This is the middle section of a small robot servo's case; it carries motor and gears. x and y run from the case's centre, z from its rear shoulder, in mm.

- Outside 44 x 23; covers with mouths of 41.5 x 20.5 and 41.6 x 20.6 meet it at z 7 and 12; four 2 mm screws pass on 40 x 19.
- Motor at x -8.5, seated at z 13.3: can 18 x 12.5 (narrow along x), boss 4.5, screws M1.6 at y ±5.5. Its pinion, 3.8 across, reaches z 16.2.
- Gear 1 at x 0.5: bush 3.5 x 2.4, top at z 14.6; wheel of radius 7.7 at z 14.9 to 15.9.
- Gear 2's 2 mm pin stands over the motor pinion from z 17.6. Its hub bears at 19.9; the hollow below is 7.2 wide.
- Output bearing 9 x 2.5 at x 11.5, top at z 14.5; below it a sensor, 9.5 across, z 7 to 11, ear screw at y 7.3.
- Board face at z 3.2.
- Lead neck 5.5 x 3.4 at the +x end, z 7.
- Stall loads: 126 N on the bearing, 105 N on the bush, 25 N on gear 2's pin.
- 20,000 a year.

Three gear axes have to keep their distances, so the seats of bearing, bush and pin are moulded in one with a 1.2 mm deck, formed by one side of the mould. PA6-GF30 carries the load: 105 N on the bush, 3.5 mm across and 2.3 deep, is 13 MPa.

Gear 2's pin can't stand on the deck, because the motor pinion is there. A bridge 6.5 mm across spans it, with almost 0.4 mm to the gear's hollow. It is cut away from 0.6 mm past the motor's axis, which leaves gear 1's wheel 0.7 mm. The pin sits 2.2 mm deep between three crush ribs.

Below the deck, two walls hold the motor's flats with 0.15 mm of play, a shallow pocket takes the sensor, and four ribs with keys carry the board. Spigots of 2.5 and 1.2 mm with eight crush ribs each centre the front case and the rear cover. The seats need a position of 0.06 mm, so the mould must be corrected after first shots.

CAD program (build123d, mm):

```python
"""Middle case."""

import math
from collections import namedtuple
from build123d import *

LENGTH = 44
WIDTH = 23
REAR_SEAM, FRONT_SEAM = 7, 12
CORNER_R = 1
SEAM_BREAK = 0.12
DRAFT = 0.6
WALL = 1.2
LEAD_IN, SLIP = 0.3, 0.1  # SLIP is the room a side round a part that drops in
SCREW_X, SCREW_Y = 40, 19  # pitch of the corner screws, which also take a body bracket
PILOT_D = 1.6
CLEAR_D = 2.2
SHORT_SCREW = 6
TIP_ROOM = 0.6
SCREW_BOSS_R, ROOM_R = 2, 0.5
ROOT_R = 0.4
TAPER = 0.05
LIP, LIP_H, LIP_PLAY = 0.9, 1.2, 0.1
PILOT_RIB_X, PILOT_RIB_Y, PILOT_CRUSH = 14, 5, 0.1  # ribs on deck and lip take up that play, and centre the front case and the rear cover
DECK = 14.5  # top of the gear deck
UNDER_DECK = DECK - WALL
Gear = namedtuple("Gear", "module teeth shift angle", defaults=(20,))
SHIFT = 0.35
MOTOR_PINION, WHEEL_1 = Gear(0.3, 10, SHIFT), Gear(0.3, 50, -SHIFT)
PINION_3, OUTPUT_WHEEL = Gear(0.4, 13, SHIFT), Gear(0.4, 42, -SHIFT)
OUTPUT_X = 11.5
CENTRE_X = OUTPUT_X - PINION_3.module * (PINION_3.teeth + OUTPUT_WHEEL.teeth) / 2
MOTOR_X = CENTRE_X - MOTOR_PINION.module * (MOTOR_PINION.teeth + WHEEL_1.teeth) / 2  # the pin of gear 2 stands on this axis too
END_PLAY = 0.1
GEAR_GAP = 0.6  # between gears that pass over each other: end play takes 0.25 of it at most, and the rest is for tilt and tolerances
PIN_D = 2
CENTRE_PIN_L = 14
SIDE_PIN_L = 9
PIN_END_ROOM = 0.4
BUSH_D = 3.5
BUSH_L = 2.4
BUSH_PROUD = 0.1
BUSH_BOSS_D, SEAT_FLOOR, PIN_REST_D = 5.1, 1, 1.6
WHEEL_1_W, WHEEL_2_W, WHEEL_3_W, OUTPUT_WHEEL_W = 1, 1.4, 2, 3.2
STUB_PROUD = 0.2  # a pinion's end stands out of its wheel as the thrust face
HAT_TOP = 1.6
MOTOR_PINION_L = 1.7
GEAR_1_Z = DECK + BUSH_PROUD + END_PLAY
WHEEL_1_Z = GEAR_1_Z + STUB_PROUD
WHEEL_2_Z = WHEEL_1_Z + WHEEL_1_W + GEAR_GAP
GEAR_3_Z = WHEEL_2_Z + WHEEL_2_W + GEAR_GAP
WHEEL_3_Z = GEAR_3_Z + OUTPUT_WHEEL_W + GEAR_GAP
TRAIN_TOP = WHEEL_3_Z + WHEEL_3_W + STUB_PROUD
HAT_H = WHEEL_3_Z - GEAR_GAP - WHEEL_2_Z
GEAR_2_Z = WHEEL_2_Z + HAT_H - HAT_TOP - STUB_PROUD
LOWER_BUSH_Z, UPPER_BUSH_Z = DECK + BUSH_PROUD - BUSH_L, TRAIN_TOP + END_PLAY + BUSH_L  # floors of the bushes' seats
CENTRE_PIN_Z, SIDE_PIN_Z = (UPPER_BUSH_Z - PIN_END_ROOM - length for length in (CENTRE_PIN_L, SIDE_PIN_L))
PIN_BOSS_TOP = GEAR_2_Z - END_PLAY
Bearing = namedtuple("Bearing", "bore outside width")
LOWER = Bearing(5, 9, 2.5)
RING = 0.4
CRUSH_RIBS, CRUSH_R = 6, 0.25  # ribs grip the rings, and give way before a ring is strained
SEAT_CRUSH = 0.1
SEAT_PLAY = 0.04  # on the diameter, between the ribs
PIN_RIBS, PIN_CRUSH = 3, 0.03  # ribs take up the tolerance of the side pin's seat; its loaded end stands in a bush of the front case
LOWER_Z = DECK - LOWER.width
MOTOR_FLATS = 12.5
MOTOR_BOSS_D = 4.5
MOTOR_SCREW_Y = 5.5
MOTOR_SCREW_D = 1.6
CRADLE_Z, CRADLE_PLAY, MOTOR_PLAY, MOTOR_ROOM = 8, 0.15, 0.03, 0.3
BRIDGE_D, BRIDGE_T, BRIDGE_CUT, PIN_BOSS_D = 6.5, 1, 0.6, 4.2
BRIDGE_DRAFT = 1
BRIDGE_Z = DECK + MOTOR_PINION_L + MOTOR_ROOM
POT_D, POT_H, POT_POCKET, POT_BOSS_D = 9.5, 4, 1.5, 11.5
EAR_Y, EAR_W, EAR_T, EAR_ROOM = 7.3, 4, 1, 0.2
POT_Z = LOWER_Z - SEAT_FLOOR - POT_H
BOARD_T = 1
BOARD_Z = 2.2
KEY_W = 1
KEY_T = 0.6
KEY_H = 1
KEY_Y = 9.7
BOARD_RIB = 1.4
BOARD_RIB_Y = 8.3
BOARD_RIBS = [(2, 1), (15.6, 1), (3.5, -1), (14, -1)]  # x and side: uneven, so the board goes in one way only
NOTCH_W, NOTCH_H, NOTCH_DRAFT = 5.3, 3, 5
RELIEF_FLANGE = 0.9
UP = (Align.CENTER, Align.CENTER, Align.MIN)
DOWN = (Align.CENTER, Align.CENTER, Align.MAX)
SLOPE = math.tan(math.radians(DRAFT))
REAR_INSET = (FRONT_SEAM - REAR_SEAM) * SLOPE  # the middle case's draft runs on over the rear cover
INNER_WALL = WALL + LIP_PLAY + LIP  # from the outside to the middle case's room


def level(z):
    return Plane.XY.offset(z)


def corners():
    return GridLocations(SCREW_X, SCREW_Y, 2, 2)


def case_outline(inset=0):
    with BuildSketch() as outline:
        RectangleRounded(LENGTH - 2 * inset, WIDTH - 2 * inset, CORNER_R - inset)
    return outline.sketch


def room_outline(inset):
    """What lies so far inside the case's faces, cut back round the four screw bosses."""
    radius = SCREW_BOSS_R + inset - WALL
    with BuildSketch() as outline:
        Rectangle(LENGTH - 2 * inset, WIDTH - 2 * inset)
        with GridLocations(LENGTH, WIDTH, 2, 2):
            RectangleRounded(LENGTH - SCREW_X + 2 * radius, WIDTH - SCREW_Y + 2 * radius, radius, mode=Mode.SUBTRACT)
        fillet([v for v in outline.vertices() if max(abs(v.X) - LENGTH / 2, abs(v.Y) - WIDTH / 2) > -inset - 0.01], ROOM_R)
    return outline.sketch


def drafted(outline, start, end, angle=DRAFT, rounded=0):
    """The outline extruded from one level to another, narrowing as it goes; its upper edge may be rounded."""
    with BuildPart() as body:
        extrude(level(start) * outline, end - start, dir=(0, 0, 1))
        sides = [face for face in body.faces() if abs(face.normal_at().Z) < 0.5]
        draft(sides, Plane(origin=(0, 0, start), z_dir=(0, 0, end - start)), angle)
        if rounded:
            fillet(body.edges().group_by(Axis.Z)[-1], rounded)
    return body.part


def seat(diameter, depth, lead_in=LEAD_IN):
    """The room of a blind seat with its lead-in, from its mouth at z = 0 upward."""
    with BuildPart() as room:
        Cylinder(diameter / 2, depth, align=UP)
        Cone(diameter / 2 + lead_in / 2, diameter / 2, lead_in, align=UP)
    return room.part


def crush_ribs(crest_d, length, inward, count=CRUSH_RIBS):
    """Round ribs along Z from z = 0, whose crests lie on a diameter: in a seat if they point inward, or on a stub."""
    with BuildPart() as ribs:
        with PolarLocations(crest_d / 2 + (CRUSH_R if inward else -CRUSH_R), count):
            Cylinder(CRUSH_R, length, align=UP)
    return ribs.part


def ribbed_seat(diameter, depth, crush=SEAT_CRUSH, count=CRUSH_RIBS):
    """The room of an outer ring or a pin, from its mouth at z = 0 upward; the ribs begin behind the lead-in."""
    with BuildPart() as room:
        add(seat(diameter + SEAT_PLAY, depth))
        with Locations((0, 0, 2 * LEAD_IN)):
            add(crush_ribs(diameter - crush, depth, inward=True, count=count), mode=Mode.SUBTRACT)
    return room.part


def pilot_ribs(mouth, length):
    """Eight ribs with tapered tips, from z = 0 upward, which bite into a mouth that lies so far inside the case's faces."""
    inset = 2 * (mouth - PILOT_CRUSH + CRUSH_R)
    with BuildPart() as ribs:
        with GridLocations(2 * PILOT_RIB_X, WIDTH - inset, 2, 2):
            Cylinder(CRUSH_R, length, align=UP)
        with GridLocations(LENGTH - inset, 2 * PILOT_RIB_Y, 2, 2):
            Cylinder(CRUSH_R, length, align=UP)
        chamfer(ribs.edges().group_by(Axis.Z)[-1], PILOT_CRUSH + TAPER)
    return ribs.part


def notch(start=LENGTH / 2 - INNER_WALL - RELIEF_FLANGE, end=LENGTH / 2 + WALL, oversize=0):
    """The notch for the strain relief along X, half in the middle case and half in the rear cover, about z = 0."""
    with BuildPart() as room:
        with BuildSketch(Plane.YZ.offset(start)):
            Trapezoid(NOTCH_W + oversize, NOTCH_H / 2 + oversize, 90 - NOTCH_DRAFT, align=(Align.CENTER, Align.MIN))
            mirror(about=Plane.XZ)
        extrude(amount=end - start)
    return room.part


def bridge_room():
    """Under the bridge: the seat of the motor's boss, and the room of its pinion."""
    with BuildPart() as room:
        with Locations((MOTOR_X, 0, UNDER_DECK)):
            add(seat(MOTOR_BOSS_D + MOTOR_PLAY, WALL))
        with Locations((MOTOR_X, 0, DECK)):
            Cone((MOTOR_BOSS_D + MOTOR_PLAY) / 2, PIN_BOSS_D / 2 + TAPER, BRIDGE_Z - DECK, align=UP)
    return room.part


lip_z, pot_top = REAR_SEAM - LIP_H, POT_Z + POT_H
board_top, side = BOARD_Z + BOARD_T, WIDTH / 2 - WALL - LIP_PLAY - TAPER - REAR_INSET
with BuildPart() as case:
    add(drafted(case_outline(), FRONT_SEAM, REAR_SEAM))
    chamfer(case.edges().group_by(Axis.Z)[0] + case.edges().group_by(Axis.Z)[-1], SEAM_BREAK)
    # the deck and the lip are the pilots of the front case and the rear cover
    add(drafted(room_outline(WALL + LIP_PLAY), FRONT_SEAM, DECK))
    chamfer(case.edges().group_by(Axis.Z)[-1], LEAD_IN)
    add(drafted(room_outline(WALL + LIP_PLAY + REAR_INSET), REAR_SEAM, lip_z))
    chamfer(case.edges().group_by(Axis.Z)[0], LEAD_IN, LEAD_IN / 3)
    with Locations((0, 0, FRONT_SEAM)):
        add(pilot_ribs(WALL, DECK - FRONT_SEAM - 2 * LEAD_IN))
    with Locations(Pos(0, 0, REAR_SEAM) * Rot(180, 0, 0)):
        add(pilot_ribs(WALL + REAR_INSET, LIP_H - LEAD_IN - SLIP))
    add(drafted(room_outline(INNER_WALL), lip_z, UNDER_DECK, rounded=ROOT_R), mode=Mode.SUBTRACT)
    # cradle of the motor
    with BuildSketch(level(UNDER_DECK)):
        with Locations((MOTOR_X, 0)):
            with GridLocations(MOTOR_FLATS + 2 * CRADLE_PLAY + WALL, 0, 2, 1):
                Rectangle(WALL, WIDTH - 2 * INNER_WALL + LIP)
    extrude(amount=CRADLE_Z - UNDER_DECK, taper=DRAFT)
    # bosses of the bush, the lower bearing and the potentiometer
    for x, d, z in ((CENTRE_X, BUSH_BOSS_D, LOWER_BUSH_Z - SEAT_FLOOR), (OUTPUT_X, POT_BOSS_D, pot_top - POT_POCKET)):
        with Locations((x, 0, z)):
            Cone(d / 2 - TAPER, d / 2, UNDER_DECK - z, align=UP)
    with BuildSketch(level(UNDER_DECK)):
        with Locations((OUTPUT_X, EAR_Y)):
            Circle(EAR_W / 2 + SLIP)
            Rectangle(EAR_W + 2 * SLIP, WIDTH / 2 - INNER_WALL + LIP / 2 - EAR_Y, align=(Align.CENTER, Align.MIN))
    extrude(amount=POT_Z + EAR_T - UNDER_DECK, taper=DRAFT)
    with Locations((OUTPUT_X, EAR_Y, POT_Z + EAR_T)):
        add(seat(PILOT_D, SHORT_SCREW - EAR_T + TIP_ROOM), mode=Mode.SUBTRACT)
        Cylinder(EAR_W / 2 + EAR_ROOM, POT_Z + EAR_T - lip_z, align=DOWN, mode=Mode.SUBTRACT)  # the wall is cut back round the ear
    with Locations((OUTPUT_X, 0, pot_top - POT_POCKET)):
        add(seat(POT_D + 2 * SLIP, POT_POCKET), mode=Mode.SUBTRACT)
        Hole(LOWER.bore / 2 + 2 * RING)
    # ribs that the board lies on, each with a key for its slot
    for x, way in BOARD_RIBS:
        with BuildSketch(level(UNDER_DECK)):
            with Locations((x, way * (BOARD_RIB_Y + side) / 2)):
                Rectangle(BOARD_RIB, side - BOARD_RIB_Y)
        extrude(amount=board_top - UNDER_DECK, taper=DRAFT)
        with Locations((x, way * KEY_Y, board_top)):
            Box(KEY_W, KEY_T, KEY_H, align=DOWN)
    # bridge over the motor pinion, open toward gear 1, with the seat of gear 2's pin
    with BuildSketch(level(DECK)):
        with Locations((MOTOR_X, 0)):
            Circle(BRIDGE_D / 2)
        with Locations((MOTOR_X + BRIDGE_CUT, 0)):
            Rectangle(BRIDGE_D, BRIDGE_D, align=(Align.MIN, Align.CENTER), mode=Mode.SUBTRACT)
    extrude(amount=BRIDGE_Z + BRIDGE_T - DECK, taper=BRIDGE_DRAFT)
    with Locations((MOTOR_X, 0, BRIDGE_Z)):
        Cone(PIN_BOSS_D / 2, PIN_BOSS_D / 2 - TAPER, PIN_BOSS_TOP - BRIDGE_Z, align=UP)
    add(bridge_room(), mode=Mode.SUBTRACT)
    # seats and holes from the gear side
    for x, z, room in ((OUTPUT_X, DECK, ribbed_seat(LOWER.outside, LOWER.width)),
                       (CENTRE_X, DECK, seat(BUSH_D, DECK - LOWER_BUSH_Z)),
                       (MOTOR_X, PIN_BOSS_TOP, ribbed_seat(PIN_D, PIN_BOSS_TOP - SIDE_PIN_Z, PIN_CRUSH, PIN_RIBS))):
        with Locations(Pos(x, 0, z) * Rot(180, 0, 0)):
            add(room, mode=Mode.SUBTRACT)
    with Locations((CENTRE_X, 0, LOWER_BUSH_Z)):
        Cylinder(PIN_REST_D / 2, CENTRE_PIN_Z - LOWER_BUSH_Z, align=UP)  # the centre pin stands on it, equally deep in both bushes
    with Locations((MOTOR_X, MOTOR_SCREW_Y, DECK), (MOTOR_X, -MOTOR_SCREW_Y, DECK)):
        Hole(MOTOR_SCREW_D / 2 + SLIP)
    with corners():
        Hole(CLEAR_D / 2)
    with Locations((0, 0, REAR_SEAM)):
        add(notch(), mode=Mode.SUBTRACT)

result = case.part
```
